Design the clamp flange for the ends of a DN 100 vacuum elbow. All depths run back from the sealing face.

The port follows ISO 1609, ISO-K 100: 130 mm across, 12 mm thick, with a centering recess 102.2 mm across and 4.5 mm deep. An O-ring seals on a circle of about 110 mm. Claws hook into the back on a track from 115 to 125 mm across and 2 mm deep. For bolted ports, a ring of 3 mm wire, 133 mm outside, must sit on the rim, centred at 4.5 mm.

The elbow's stainless 304L pipe, 101.6 mm outside and 98.6 mm inside, comes from behind and ends square at 6.5 mm. It will be welded from inside the bore, without filler, and any gap must vent to the air.

Purging at 2.1 bar parts the joint with 2.0 kN. Expect bakes at 150 °C, and hands reaching in to wipe. We use 2,000 a year.

Most of the outline is the standard's; the work lies in holding the pipe. A socket in the back, 102.0 mm across and 5.5 mm deep, locates it with 0.2 mm of clearance all round and stops it at 6.5 mm. This leaves a 2.0 mm land in front of the pipe, bored to the same 98.6 mm. The land is near the pipe's 1.5 mm wall in thickness, so both edges melt evenly, and the socket's gap stays open at the back.

The wire ring is 127 mm inside, so a half-round groove with its root at 127 mm takes half the wire.

I turn it from 304L hollow bar, to match the pipe. Face and recess are cut in one chucking, so they run true to each other. The claw track is milled, as our lathe has no face-grooving tool. Recess and socket floors keep a 0.2 mm tool radius, which just clears a centred pipe. The bore's edge has a 0.3 mm chamfer for the wiping hand.

The part in build123d (millimetres):

```python
"""Flange. The sealing face lies on z = 0 and looks up; the tube enters from below."""

from math import isclose
from build123d import *

TUBE_D = 101.6  # 4 inch; not a stock tube here, so it is rolled from sheet and its seam welded flush
WALL = 1.5
BORE = TUBE_D - 2 * WALL
FLANGE_D, FLANGE_T = 130, 12
RECESS_D, RECESS_DEPTH = 102.2, 4.5  # takes the lip of an ISO 100 centering ring
CLAW_INNER_D, CLAW_OUTER_D, CLAW_DEPTH = 115, 125, 2  # groove in the back for ISO-K claw clamps
WIRE_D, WIRE_DEPTH, WIRE_AT = 3, 1.5, 4.5  # half-round groove in the rim for the retaining ring of an ISO-F collar
SOCKET_D, SOCKET_DEPTH = TUBE_D + 0.4, 5.5  # takes the tube's square end
CHAMFER = 0.5  # rim, and the mouths of recess and socket
CLAW_CHAMFER = 0.3
BORE_CHAMFER = 0.3  # a hand passes this edge to wipe the bore
CORNER_R = 0.2  # at the floors of recess and socket; the tube's edge clears it


def circles(part, z, *diameters):
    """The round edges of these diameters at height z."""
    level = part.edges().filter_by(GeomType.CIRCLE).filter_by_position(Axis.Z, z - 0.01, z + 0.01)
    return [edge for edge in level if any(isclose(2 * edge.radius, d) for d in diameters)]


with BuildPart() as flange:
    with BuildSketch():
        Circle(FLANGE_D / 2)
    extrude(amount=-FLANGE_T)
    # Bore and centering recess
    CounterBoreHole(BORE / 2, RECESS_D / 2, RECESS_DEPTH)
    # Tube socket; the land left between it and the recess is fused to the tube's end
    back = Plane.XY.offset(-FLANGE_T)
    with BuildSketch(back):
        Circle(SOCKET_D / 2)
    extrude(amount=SOCKET_DEPTH, mode=Mode.SUBTRACT)
    # Claw groove
    with BuildSketch(back):
        Circle(CLAW_OUTER_D / 2)
        Circle(CLAW_INNER_D / 2, mode=Mode.SUBTRACT)
    extrude(amount=CLAW_DEPTH, mode=Mode.SUBTRACT)
    # Retaining ring groove
    with BuildSketch(Plane.XZ):
        with Locations((FLANGE_D / 2 - WIRE_DEPTH + WIRE_D / 2, -WIRE_AT)):
            Circle(WIRE_D / 2)
    revolve(axis=Axis.Z, mode=Mode.SUBTRACT)
    # Edges and inside corners
    chamfer(circles(flange, 0, FLANGE_D, RECESS_D), CHAMFER)
    chamfer(circles(flange, -FLANGE_T, FLANGE_D, SOCKET_D), CHAMFER)
    chamfer(circles(flange, -FLANGE_T, CLAW_INNER_D, CLAW_OUTER_D), CLAW_CHAMFER)
    chamfer(circles(flange, -RECESS_DEPTH, BORE), BORE_CHAMFER)
    fillet(circles(flange, -RECESS_DEPTH, RECESS_D), CORNER_R)
    fillet(circles(flange, SOCKET_DEPTH - FLANGE_T, SOCKET_D), CORNER_R)

result = flange.part
```
